- Closes the underside of a drone's motor pod and cools the speed controller inside.
- 480 needed a year.
- Datum: motor axis, z = 0 at the pod's lower face, x outward along the arm.
- Pod outline: x -58 to 36, y ±24, with all four corners cut off by 9 mm.
- Pod threads: M2.5, 7 mm deep, at x -51 and 29, y ±17.
- Controller: 50 x 28 mm, from x -26 to 24, underside at z = -13.2. Its heat leaves there through a soft pad, 40 x 24 x 1 mm, to be squeezed to 0.8 mm. Two ears hold it to the pod, from x -4 to 2 and out to y ±21.2; their screw heads hang down to z = -3.5.
- Leads bend down between the controller and the arm.
- Propeller wash outside; moisture that gets in must run out.

Heat decides the material. Milled 6061-T6 conducts it from the pad to the outside air, where a plastic cover would hold it in.

The inner floor lies at z = -14, which squeezes the pad to 0.8 mm. With a 1.5 mm floor the cover is 15.5 mm deep. The outline follows the pod's, and the lower edge has a 5 mm bevel. Behind the bevel the pocket has three depths, each narrower than the last, which flat cutters make from one side while a wall remains all round.

The side walls are 1.5 mm. The corners stay solid for the screws: notches from below leave 5 mm under each head, so an M2.5 x 10 screw has 5 mm in the pod's thread. The heads sit inside the outline.

The pocket runs on toward the arm, with about 30 mm beyond the controller for the leads' bend. A 2 mm drain goes through the floor near each end.

The model, in CadQuery:

```python
"""Pod cover. z = 0 is the arm's axis here, 15.5 mm above the pod's lower face."""

import math
import cadquery as cq

POD_X0, POD_X1, POD_HALF, POD_CORNER = -58, 36, 24, 9
POD_SEAM = -15.5
POD_BOTTOM = -31
POD_BEVEL = 5
COVER_SCREWS = [(x, sy * (POD_HALF - 7)) for x in (POD_X0 + 7, POD_X1 - 7) for sy in (1, -1)]
POD_DRAINS = [(POD_X0 + 7, 0), (POD_X1 - 7, 0)]
CLEAR = {2: 2.4, 2.5: 2.9, 3: 3.4, 4: 4.5}


def pod_outline(inset=0, corner=POD_CORNER):
    x0, x1, y = POD_X0 + inset, POD_X1 - inset, POD_HALF - inset
    return [(x1, corner - y), (x1, y - corner), (x1 - corner, y), (x0 + corner, y), (x0, y - corner), (x0, corner - y), (x0 + corner, -y), (x1 - corner, -y)]


def prism(points, start, end, r):
    """Extrudes an outline along Z, its upright edges rounded to r."""
    return (
        cq.Workplane("XY", origin=(0, 0, start))
        .polyline(points)
        .close()
        .extrude(end - start)
        .edges("|Z")
        .fillet(r)
    )


def pins(points, d, start, end):
    return cq.Workplane("XY", origin=(0, 0, start)).pushPoints(points).circle(d / 2).extrude(end - start)


COVER_FLANGE, COVER_FLOOR, COVER_WALL = 5, 1.5, 1.5

cover = prism(pod_outline(), POD_BOTTOM, POD_SEAM, POD_BEVEL + 0.5)
cover = cover.faces("<Z").edges().chamfer(POD_BEVEL)

# corner notches for the screw heads
notch = (
    cq.Workplane("XY")
    .placeSketch(cq.Sketch().rect(12 + 2.8, 2 * 2.8).vertices().fillet(2.79))
    .extrude(POD_SEAM - COVER_FLANGE - POD_BOTTOM)
    .translate(((12 - 2.8) / 2, 0, POD_BOTTOM))
)
for x, y in COVER_SCREWS:
    angle = math.degrees(math.atan2(math.copysign(1, y), math.copysign(1, x)))
    cover = cover.cut(notch.rotate((0, 0, 0), (0, 0, 1), angle).translate((x, y, 0)))

cover = (
    cover
    .cut(prism(pod_outline(COVER_WALL, 16.5), POD_BOTTOM + POD_BEVEL, POD_SEAM, 3.2))
    .cut(prism(pod_outline(3.5, 12.5), POD_BOTTOM + 3.5, POD_SEAM, 3.2))
    .cut(prism(pod_outline(5.5, 8.6), POD_BOTTOM + COVER_FLOOR, POD_SEAM, 3.2))
    .cut(pins(POD_DRAINS, 2, POD_BOTTOM, POD_BOTTOM + COVER_FLOOR))
    .cut(pins(COVER_SCREWS, CLEAR[2.5], POD_SEAM - COVER_FLANGE, POD_SEAM))
)

result = cover
```
